The earthed end of a vacuum capacitor is a cup that closes the vessel, carries the tuning drive and passes 45 A rms at 13.56 MHz to a band clamp of 82.5 mm bore and 22 mm width, whose split leaves 15 mm of the circumference open. From the outer face of its floor, a bellows with a 56 mm end and the 36 mm flange of a rod guide both seat at 2 mm inside, the guide passes out through the floor with a 29.95 mm pilot, a drive housing stands outside on a flat foot of 31 to 65 mm diameter, an exhaust tube with a 5.95 mm spigot enters the side at 18 mm, and a copper sleeve, 78.4 mm outside with a 1 mm wall and straight for 8 mm, ends at 31 mm. Guide and housing can squeeze the floor with 5.2 kN when the drive is forced; 1,000 cups a year must stay tight for life in air at 1 bar.

Four parts are brazed to this cup. I spin it from oxygen-free copper, which conducts well and brazes tight, then cut the seats of sleeve, bellows and guide in one chucking so that they share an axis. The outside is silvered for the clamp.

The sheet is 3 mm thick because the seats eat into it. A 78.5 mm socket leaves a 1 mm shoulder for the sleeve to stand on, and is 8 mm deep to use all of the sleeve's straight length. Outside it the lip bevels down to 1 mm. In the floor, a 56.1 mm recess, 1 mm deep, centres the bellows, and a 30 mm hole centres the guide.

The remaining 2 mm of floor is squeezed between guide and housing over a ring of 31 to 36 mm diameter, 263 mm². That gives 5,200 / 263 = 20 MPa, against about 60 for soft copper.

After the 10 mm corner radius, 23 mm of wall stays straight for the 22 mm clamp. The 6 mm exhaust hole falls within that length, so the clamp's split goes over it.

The model, in CadQuery:

```python
"""Drive cup."""

import cadquery as cq

FIT = 0.05  # room for braze all round the bellows' end, added to its recess
SOCKET_D, SOCKET_L = 78.5, 8  # the sleeve stands on a shoulder in the cup
BELLOWS_D = 56
CUFF_L = 1  # depth of the recess that centres the bellows' end
CUP_Z, CUP_L, CUP_D, CUP_R = 153, 39, 82.5, 10  # takes a 3 1/4 inch band clamp
CUP_WALL = 3
LIP_L, LIP_WALL = 6, 1
STUB_Z = 135
EXHAUST_HOLE = 6
PILOT_D = 30
CUP_BORE = CUP_D - 2 * CUP_WALL
CUFF_SEAT_D = BELLOWS_D + 2 * FIT

wall = (
    cq.Workplane("XZ")
    .lineTo(CUP_D / 2 - CUP_R, 0)
    .tangentArcPoint((CUP_D / 2, CUP_R), relative=False)
    .lineTo(CUP_D / 2, CUP_L - LIP_L)
    .lineTo(SOCKET_D / 2 + LIP_WALL, CUP_L)
    .lineTo(CUP_BORE / 2, CUP_L)
    .lineTo(CUP_BORE / 2, CUP_R)
    .tangentArcPoint((CUP_D / 2 - CUP_R, CUP_WALL), relative=False)
    .lineTo(0, CUP_WALL)
    .close()
)
cup = wall.revolve(360, (0, 0, 0), (0, 1, 0))

socket = cq.Workplane("XY", origin=(0, 0, CUP_L)).circle(SOCKET_D / 2).extrude(-SOCKET_L)
cup = cup.cut(socket)

# seats of guide and bellows
pilot = cq.Workplane("XY", origin=(0, 0, CUP_WALL)).circle(PILOT_D / 2).extrude(-2 * CUP_WALL)
cuff_seat = cq.Workplane("XY", origin=(0, 0, CUP_WALL)).circle(CUFF_SEAT_D / 2).extrude(-CUFF_L)
cup = cup.cut(pilot).cut(cuff_seat)

exhaust = (
    cq.Workplane("YZ", origin=(CUP_D / 2, 0, CUP_Z - STUB_Z))
    .circle(EXHAUST_HOLE / 2)
    .extrude(-2 * CUP_WALL)
)
cup = cup.cut(exhaust)

result = cup
```
